- Links the two legs of a stepping toy robot, so that when one swings back the other swings forward by the same angle.
- It turns on a fixed plastic boss of 5.5 mm diameter midway between the legs; the space along the boss is 3.15 mm.
- Each leg carries a 4.6 mm ball, 41 mm to either side of the boss. The balls move 1.7 mm up and down in opposite directions, and about 0.15 mm fore and aft.
- Springs press both balls downwards with about 2.2 N each. A child who holds the body while it drives can add about 7 N each.
- It is fitted from behind, over both balls at once. No lubrication in service.
- 100,000 a year.

Small sliding movements against plastic, without grease, suggest acetal. The motion is only 2.4° each way, so a flat bar is enough: 91.8 mm long, 3 mm thick, 10 mm high at the middle and 8.4 at the ends.

The centre hole is 5.7 mm, a running fit on the boss. Each ball works in an eye 4.7 mm high, only 0.1 mm over the ball, because play here becomes slack in the step whenever a push on the feet overcomes the springs. Sideways the eye is 5.9 mm long, so moulding errors in the legs' spacing cannot jam it. The ball's slight fore-and-aft travel is taken up within the bar's thickness.

The load is modest: at worst 9 N at 41 mm is 370 N mm, about 9 MPa beside the centre hole. Chamfers of 0.3 mm on the front of all three holes help it over boss and balls together. A flat bar injection moulds in one half of a simple tool.

CAD program (build123d, mm):

```python
"""Hip rocker, lying on its rear face about the centre hole: in the robot Y is up and Z forward."""

import math
from build123d import *

DRAFT = 1
PLAY = 0.2
BOSS = 5.5
LEG_X = 41
BALL_D = 4.6
ROCKER_THICK = 3
ROCKER_HUB = 10
ROCKER_END = 8.4
ROCKER_PLAY = 0.1


def grade(degrees):
    return math.tan(math.radians(degrees))


def shrunk(outline, by):
    """A polygon with each side moved inward."""
    points = [Vector(p) for p in outline]
    inward = [Vector(0, 0, 1).cross(b - a).normalized() for a, b in zip(points, points[1:] + points[:1])]
    return [p + (a + b) * (by / (1 + a.dot(b))) for p, a, b in zip(points, inward[-1:] + inward[:-1], inward)]


def stations(outline, by, count=40):
    """Evenly spaced points on the smooth curve through an outline, moved inward."""
    curve = Edge.make_spline([Vector(p) for p in outline], periodic=True)
    return [curve.position_at(k / count) + Vector(0, 0, 1).cross(curve.tangent_at(k / count)) * by for k in range(count)]


def hoop(points, z):
    return Wire([Edge.make_spline([p + Vector(0, 0, z) for p in points], periodic=True, parameters=list(range(len(points) + 1)))])


def tapered(outline, z0, z1, r=0, inset=0, draft=DRAFT, smooth=False):
    """A prism that has the outline at z0, corners of radius r, and narrows toward z1 by the draft."""
    ends = [(z0, inset), (z1, inset + abs(z1 - z0) * grade(draft))]
    if smooth:
        return Solid.make_loft([hoop(stations(outline[2:] + outline[:2], by), z) for z, by in ends], ruled=True)
    foot, top = ([Vector(p.X, p.Y, z) for p in shrunk(outline, by)] for z, by in ends)
    sides = [(foot[k - 1], foot[k], top[k], top[k - 1]) for k in range(len(outline))]
    prism = Solid(Shell([Face(Wire.make_polygon(corners)) for corners in (foot, top, *sides)])).fix()
    return prism.fillet(r, [e for e in prism.edges() if abs(e.center().Z - (z0 + z1) / 2) < 0.01]) if r else prism


def block(outline, z0, z1, mode=Mode.ADD, **shape):
    add(tapered(outline, z0, z1, **shape), mode=mode)


with BuildPart() as rocker:
    end = LEG_X + BALL_D / 2 + 2.6
    block([(0, -ROCKER_HUB / 2), (end, -ROCKER_END / 2), (end, ROCKER_END / 2), (0, ROCKER_HUB / 2), (-end, ROCKER_END / 2), (-end, -ROCKER_END / 2)], 0, ROCKER_THICK, r=2)
    with BuildSketch():
        with Locations((-LEG_X, 0), (LEG_X, 0)):
            SlotCenterToCenter(1.2, BALL_D + ROCKER_PLAY)
        Circle((BOSS + PLAY) / 2)
    extrude(amount=ROCKER_THICK, mode=Mode.SUBTRACT)
    chamfer([e for wire in rocker.faces().sort_by(Axis.Z)[-1].inner_wires() for e in wire.edges()], 0.3)

result = rocker.part
```
